Inside the chimney of a kerosene lantern, 64 mm in bore, this part leads the exhaust to a 34.4 mm hole in the chimney's flat top and keeps gusts off the flame. The gusts enter through eighteen 4 mm holes in the chimney wall, centred 25.5 mm below the top's inner face, and need a free space outside the part; the chimney starts to widen 29 mm below that face. A baffle hangs from the part's upper end by three feet that reach 26.5 mm from the axis, the metal may reach 230 °C, and the yearly need is 20,000.

At 230 °C a tin coat is about to melt, so I choose 430 stainless sheet, 0.5 mm, which can be spot welded to the chimney and painted black afterwards.

It is a drawn cup with its floor pierced. The floor becomes a flat ring under the chimney's top, with a 36 mm hole that stays clear of the 34.4 mm outlet. The ring is flat to a radius of 27 mm, which takes the welds and the baffle's feet at 26.5 mm. The wall is 59 mm across outside, so a 2.5 mm space remains for the gusts. It is 33 mm long and ends 5.5 mm below the lower edge of the draught holes. Air that blows in therefore meets the wall first, and not the flame.

The model, in CadQuery:

```python
"""Flue, drawn upside down: the ring's face on the chimney's top is at z = 0, and +z points down in service."""

import cadquery as cq

SHEET = 0.5
OUTLET_R = 18
FLUE = [(OUTLET_R, 0), (29.5, 0, 2.5), (29.5, 33)]


def section(profile, t=SHEET):
    """The cut through a sheet that follows a profile."""
    (r_in, z_low), (r_out, _, bend), (_, z_top) = profile
    return (
        cq.Workplane("XZ")
        .moveTo(r_in, z_low)
        .lineTo(r_out - bend, z_low)
        .tangentArcPoint((r_out, z_low + bend), relative=False)
        .lineTo(r_out, z_top)
        .lineTo(r_out - t, z_top)
        .lineTo(r_out - t, z_low + bend)
        .tangentArcPoint((r_out - bend, z_low + t), relative=False)
        .lineTo(r_in, z_low + t)
        .close()
    )


shell = section(FLUE).revolve(360, (0, 0), (0, 1))

result = shell
```
